- Screwed cover over an access opening in the left flank of a robot's drum; the fuses lie behind it.
- Datum: robot's middle at floor level, x aft.
- Drum outside: radius 225 mm about (-25, 0), then flat from x = -25.
- Opening: from 72.5° round from the nose to x = -22, and from 246 to 388 mm high.
- M4 threads in the drum: at 70° from the nose and at x = -7, each 240 and 394 mm high.
- The drum's front and rear shells meet at x = 0.
- A 2 mm rubber pad lies over the lower rear corner, from x = -21 aft and up to 285 mm high. It is glued to the rear shell only, and has an 8 mm hole through which the screw there is reached.
- Light knocks only, indoors.
- 20 a year.

The cover lies on the outside of the drum, so it should be thin. Steel of 0.8 mm leaves a small step, also under the rubber pad; aluminium would need about 1.15 mm for the same bending stiffness.

It is a plain rectangle, laser-cut and rolled to the drum's radius, with a short flat at its rear. It is 170 mm high and about 113 mm long. That laps the opening by 14 mm above and below, 18 mm in front and 24 mm behind, which leaves room for the screws outside the opening. The rear edge runs 2 mm past the seam between the shells.

Four 4.5 mm holes give the M4 screws 0.25 mm of room all round, enough for the scatter of rolling. The hatch is seldom opened, so it has no hinge or catch.

The model, in OpenSCAD:

```openscad
// Hatch.

$fn = 96;

DRUM_R = 225;
FLAT = 25;
HATCH_T = 0.8;
HATCH_ANGLE = 68;
HATCH_X = 2;
HATCH_Z = [232, 402];
HATCH_SCREW_ANGLE = 70;
HATCH_SCREW_X = -7;
HATCH_SCREW_Z = [240, 394];
CLEAR_4 = 4.5;
ARC_STEP = 0.5;

// The front arc of the oval of radius r, from one angle to another.
function course(r, a0, a1, step) =
    [for (a = [a0 : step : a1]) [-FLAT - r * cos(a), -r * sin(a)]];

// The plan of a wall t thick inside the oval of radius r.
module wall(r, t, angle, x) {
    polygon(concat(
        course(r, angle, 90, ARC_STEP),
        [[x, -r], [x, t - r]],
        course(r - t, 90, angle, -ARC_STEP)
    ));
}

// A place at radius r about the upright axis through x: z points outward.
module on_oval(r, x, angle, z) {
    translate([x, 0, z])
        rotate([0, 0, angle])
            rotate([0, -90, 0])
                translate([0, 0, r])
                    children();
}

// A plain hole that starts just above its seat.
module hole(d, depth = 10) {
    translate([0, 0, -depth])
        cylinder(d = d, h = depth + 0.5);
}

difference() {
    translate([0, 0, HATCH_Z[0]])
        linear_extrude(HATCH_Z[1] - HATCH_Z[0])
            wall(DRUM_R + HATCH_T, HATCH_T, HATCH_ANGLE, HATCH_X);

    for (z = HATCH_SCREW_Z) {
        on_oval(DRUM_R + HATCH_T, -FLAT, HATCH_SCREW_ANGLE, z) hole(CLEAR_4);
        on_oval(DRUM_R + HATCH_T, HATCH_SCREW_X, 90, z) hole(CLEAR_4);
    }
}
```
